This finger of an air gripper carries the user's jaw and joins two sliding shafts; 4,000 are needed a year. Seen from outside and measured from the middle of the inner face's bottom edge, M6 studs come through at 14.1 mm left, 59.5 mm up and at 15 mm right, 39.5 mm up, each with an 11.6 mm washer whose seat lies 4 mm outward of the inner face, and each ending 19 mm outward, just past a 10 mm hexagon nut 6 mm high on a 12.5 x 1 mm spring washer; the other finger's 10 mm shafts slide through at the mirrored places. The jaw takes two M6 screws 30 mm apart and 10 mm up, a blocked grip puts 208 N on it 16 mm below the edge, each nut clamps with 4.5 kN, and the machine's mounting plane is 70 mm up.

Thickness follows from the clamped joint. A 4 mm socket for the washer, a 7 mm web under 4.5 kN and a 6 mm recess for the nut make 17 mm. Strength is no issue: at the lower stud the moment is 208 × 55.5 = 11.5 N m, and the 28 mm of full-depth metal left between and beside the holes sees about 9 MPa. So 6061 flat bar will do, milled from both faces and hard anodised against scuffing.

The stud holes are 6.2 mm. That play lets both shafts settle in their own bushes before the nuts clamp them; a close pilot would make them bind. The passing shafts get 11 mm holes and never touch. The nut recess is 15 mm across, which clears the spring washer.

Below 24 mm the outside steps in to 12.5 mm, still two diameters of thread for the jaw screws. At 69 mm high the finger stays 1 mm clear of the mounting plane.

The part in FreeCAD (millimetres):

```python
"""Finger. Lies on its gripping face: X across, Y up from the tip, Z outward."""

import FreeCAD as App
import Part
from FreeCAD import Vector

HEIGHT = 70                     # fingertips to mounting face
RACK_Y, RACK_Z = 14.1, HEIGHT - 10.5
ROD_Y, ROD_Z = 15, RACK_Z - 20
EDGE = 0.3                      # broken edges and small lead-ins
M6 = 6
FINGER_W, FINGER_H, FINGER_T = 54, 69, 17
TIP_T, TIP_H = 12.5, 24
FINGER_R = 0.5
JAW_PITCH, JAW_Z = 30, 10                                   # 2 x M6 for the user's jaw
PASS_D = 11                                                 # for the other finger's shafts
NUT_BORE, NUT_BORE_DEPTH = 15, 6
STUD_HOLE = 6.2                                             # lets both shafts settle in their bushes before they are clamped
SOCKET_D, SOCKET_DEPTH = 12, 4                              # takes the shaft washer
SIDES = (1, -1)


def ring_of(outline):
    """Revolves a closed (radius, z) outline about Z."""
    points = [Vector(r, 0, z) for r, z in outline]
    face = Part.Face(Part.makePolygon(points + points[:1]))
    return face.revolve(Vector(0, 0, 0), Vector(0, 0, 1), 360)


def bored(*steps):
    """The room of a stepped bore below z = 0: each step is (diameter, depth, lead-in)."""
    outline, top = [(0, 0)], 0
    for d, depth, lead in steps:
        outline += [(d / 2 + lead, -top), (d / 2, -top - lead)] if lead else [(d / 2, -top)]
        outline.append((d / 2, -depth))
        top = depth
    return ring_of(outline + [(0, -top)])


STUD_PLACES = [(-RACK_Y, RACK_Z), (ROD_Y, ROD_Z)]
PASS_PLACES = [(-y, z) for y, z in STUD_PLACES]
JAW_PLACES = [(side * JAW_PITCH / 2, JAW_Z) for side in SIDES]

finger = Part.makeBox(FINGER_W, FINGER_H, FINGER_T, Vector(-FINGER_W / 2, 0, 0))
finger = finger.makeFillet(FINGER_R, [e for e in finger.Edges if e.BoundBox.ZLength > FINGER_T / 2])
finger = finger.makeChamfer(EDGE, [e for e in finger.Edges if e.BoundBox.ZLength < FINGER_T / 2])
finger = finger.cut(Part.makeBox(2 * FINGER_W, 2 * TIP_H, FINGER_T, Vector(-FINGER_W, -TIP_H, TIP_T)))

for places, top, steps in ((STUD_PLACES, FINGER_T, [(NUT_BORE, NUT_BORE_DEPTH, EDGE), (STUD_HOLE, FINGER_T, 0)]),
                           (PASS_PLACES, FINGER_T, [(PASS_D, FINGER_T, EDGE)]),
                           (JAW_PLACES, TIP_T, [(M6, TIP_T, EDGE)])):
    for x, y in places:
        finger = finger.cut(bored(*steps).translated(Vector(x, y, top)))

for places, steps in ((STUD_PLACES, [(SOCKET_D, SOCKET_DEPTH, EDGE), (STUD_HOLE, SOCKET_DEPTH + 1, EDGE)]),
                      (PASS_PLACES, [(PASS_D, 1, EDGE)]), (JAW_PLACES, [(M6, 1, EDGE)])):
    for x, y in places:
        bore = bored(*steps).rotated(Vector(0, 0, 0), Vector(1, 0, 0), 180)
        finger = finger.cut(bore.translated(Vector(x, y, 0)))

result = finger.removeSplitter()
Part.show(result)
```
